A flat metal link, 20 mm wide and 5 mm thick, swings on the inner face of a chair leg, held by a 6 mm screw or rivet that has to be tight while the link stays free. Measured from the leg's face, or from a flat 13 mm rivet nut head that stands on it, the link runs from 3.3 to 8.3 mm; its hole is 9.4 mm, or about 9.2 once painted. The screw has a 13.6 mm flange; the rivet's tail, only 9 mm wide, is rolled over a 12 mm washer, which keeps the link on. This part goes between link, pin and leg, bears up to 800 N across the pin, lives outdoors without grease, and is needed 80,000 times a year.

Tight pin and free link call for a shoulder bush. The pin clamps the end of a collar, and the link turns on the outside of it. The collar is 9 mm across and ends 8.6 mm from the leg, which leaves the link 0.3 mm on each side. A 20 mm base, 3 mm thick, keeps the link off the leg and is as wide as the link.

PA6 runs dry against painted metal and doesn't rust. The pressure is 800 / (9 × 5) = 18 MPa, acceptable for slow, rare swings.

It is injection moulded in a plain two-part tool. The base has 1° of draft, the collar and the 6.2 mm bore 0.5°. This leaves the collar only about 1.3 mm thick at its end, so the screw must be tightened gently.

The part in OpenSCAD (millimetres):

```openscad
// Link spacer. A shoulder bush: screw or rivet seats on its collar, so that the link stays free and turns on nylon.

$fn = 96;

LINK_W = 20;
LINK_T = 5;
SPACER_T = 3;  // between link and leg
SPACER_BORE = 6.2;
LINK_PLAY = 0.3;  // to each side of the link
PIN_D = 9;
DRAFT = 1;
COLLAR_L = LINK_T + 2 * LINK_PLAY;
HEIGHT = SPACER_T + COLLAR_L;

rotate_extrude()
    polygon([
        // spacer
        [SPACER_BORE / 2, 0],
        [LINK_W / 2, 0],
        [LINK_W / 2 - SPACER_T * tan(DRAFT), SPACER_T],
        // collar
        [PIN_D / 2, SPACER_T],
        [PIN_D / 2 - COLLAR_L * tan(DRAFT / 2), HEIGHT],
        // bore, wider at the top
        [SPACER_BORE / 2 + HEIGHT * tan(DRAFT / 2), HEIGHT]
    ]);
```
